- Task: enclose a 5 kW laser beam between a collimator and a mirror box.
- Datum: the mouth of the collimator's socket. The socket is 40 mm deep with a bore of 70.3 mm, and the beam leaves it through a 60 mm opening.
- An M6 set screw presses down from above, 20 mm inside the mouth.
- The mirror box's wall is 610 mm from the mouth. A soft ring on it, 3 mm thick when free, should be squeezed to 2 mm.
- The wall must carry no weight from this part.
- Dry, clean air fills the inside; no flakes or rust may reach the optics.
- One per machine, 40 a year.

The collimator holds this part at one end only, so it should be light and straight. I saw it from drawn 6061-T6 tube, 70 mm outside and 64 inside. Aluminium cannot rust into the optics, and left bare it has no paint to flake.

The outside has 0.3 mm of play in the socket at its nominal size. Extruded tube can be about 0.4 mm oversize and would then not go in, so the tube is ordered drawn, and none over 70.2 mm outside is used. The set screw presses the tube on to the bottom of the bore, which lines it up over 40 mm. The inside is 2 mm clear of the 60 mm beam opening all round.

The length is 40 + 610 - 2 = 648 mm, so the end squeezes the soft ring to 2 mm and never touches the wall. The tube weighs 1.1 kg, and its free 608 mm sag by about 0.01 mm.

Both ends are cut square. It needs no holes or threads, because the screw bears on the plain surface.

The part in build123d (millimetres):

```python
"""Beam tube. z runs along it from its end at the bottom of the socket, so the socket's mouth is at z = 40."""

from build123d import *

BELLOWS_X = 2960
BELLOWS = (280, 340)
COVER_GAP = 2
SOURCE_X = (1040, 1830)
COLLIMATOR_L = 380
BEAM_TUBE_D = 70
BEAM_TUBE_WALL = 3
ON = (Align.CENTER, Align.CENTER, Align.MIN)
CUT = Mode.SUBTRACT


def peg(d, z0, z1, mode=Mode.ADD, points=((0, 0),)):
    with Locations(*[(x, y, z0) for x, y in points]):
        Cylinder(d / 2, z1 - z0, align=ON, mode=mode)


BEAM_TUBE_L = BELLOWS_X - BELLOWS[0] / 2 - COVER_GAP - SOURCE_X[1] - COLLIMATOR_L + 40
outer = BEAM_TUBE_D
inner = BEAM_TUBE_D - 2 * BEAM_TUBE_WALL
length = BEAM_TUBE_L

with BuildPart() as p:
    peg(outer, 0, length)
    peg(inner, 0, length, CUT)

result = p.part
```
